Small pressure regulators in a spin coater, ten to a machine and 400 a year, are each held in a bracket by an M30 neck, with the 38 mm body's shoulder below and a 37 mm panel nut above. From the neck's axis and that shoulder, the upright mounting face is 38 mm away and has two M4 nuts, 24 mm apart and 43 mm up. Two 4 mm tubes rise from the regulator, 27 mm to either side of its axis; on four of the ten they lie parallel to the mounting face, and on the other six in line toward it, with the nuts 41 mm down instead; regulator and gauge weigh 0.22 kg, and a hand may pull on the knob with 50 N along the axis.

An angle of 2 mm DC01 with a single bend is enough, laser cut, folded and powder coated. It needs no press tool at 400 a year.

The shelf is 40 mm wide, which leaves 4.5 mm beside the 31 mm hole for the neck and lets the tubes rise 5 mm clear of its edges when they lie parallel to the mounting face. On the other six the leg points down, and one tube crosses the shelf between neck and leg. An 8 mm notch, cut from 22 mm behind the axis through the bend and 9 mm along the leg, lets it pass. So one bracket serves both positions.

The 50 N pull acts 37 mm from the middle of the leg. At the screw holes 31 mm of width is left, so the stress is 50 × 37 / (31 × 2² / 6) = 90 MPa. DC01 bears at least 140 MPa. The front corners are rounded to 15 mm.

CAD program (FreeCAD, mm):

```python
"""Regulator bracket. The regulator's neck goes up through the origin; the leg stands at +y."""

import math

import FreeCAD as App
import Part
from FreeCAD import Vector

UP = Vector(0, 0, 1)
FRONT = Vector(0, -1, 0)
ORIGIN = Vector(0, 0, 0)
THICK = 2
CLEAR = {3: 3.4, 4: 4.5, 5: 5.5, 6: 6.6}
REG_REACH = 38
REG_HOLE = 31
REG_LEG = 50
REG_SCREW = 43
REG_PITCH = 24
REG_ELBOW = 27


def block(x0, x1, y0, y1, z0, z1):
    return Part.makeBox(x1 - x0, y1 - y0, z1 - z0, Vector(x0, y0, z0))


def drill(d, depth, points=(ORIGIN,), way=UP):
    return [Part.makeCylinder(d / 2, depth, p, way) for p in points]


def fold(front, reach, leg, t, start, end):
    """Folded sheet, from start to end along x, with a bend of inside radius t."""
    bend = 2 * t  # outside radius
    cy, cz = reach - bend, bend
    s = math.sqrt(0.5)

    def at(y, z):
        return Vector(start, y, z)

    outer = Part.Arc(at(cy, 0), at(cy + bend * s, cz - bend * s), at(reach, cz))
    inner = Part.Arc(at(reach - t, cz), at(cy + t * s, cz - t * s), at(cy, t))
    edges = [
        Part.LineSegment(at(front, 0), at(cy, 0)).toShape(),
        outer.toShape(),
        Part.LineSegment(at(reach, cz), at(reach, leg)).toShape(),
        Part.LineSegment(at(reach, leg), at(reach - t, leg)).toShape(),
        Part.LineSegment(at(reach - t, leg), at(reach - t, cz)).toShape(),
        inner.toShape(),
        Part.LineSegment(at(cy, t), at(front, t)).toShape(),
        Part.LineSegment(at(front, t), at(front, 0)).toShape(),
    ]
    return Part.Face(Part.Wire(edges)).extrude(Vector(end - start, 0, 0))


bracket = fold(-21, REG_REACH, REG_LEG, THICK, -20, 20)
corners = [
    e for e in bracket.Edges
    if abs(e.CenterOfMass.y + 21) < 1e-4 and abs(abs(e.CenterOfMass.x) - 20) < 1e-4
]
bracket = bracket.makeFillet(15, corners)

cuts = drill(REG_HOLE, THICK)
cuts.append(block(-4, 4, REG_ELBOW - 5, REG_REACH, 0, 9))  # lets a tube pass
cuts += drill(CLEAR[4], THICK, [Vector(side * REG_PITCH / 2, REG_REACH, REG_SCREW) for side in (-1, 1)], FRONT)
for tool in cuts:
    bracket = bracket.cut(tool)

result = bracket
Part.show(result)
```
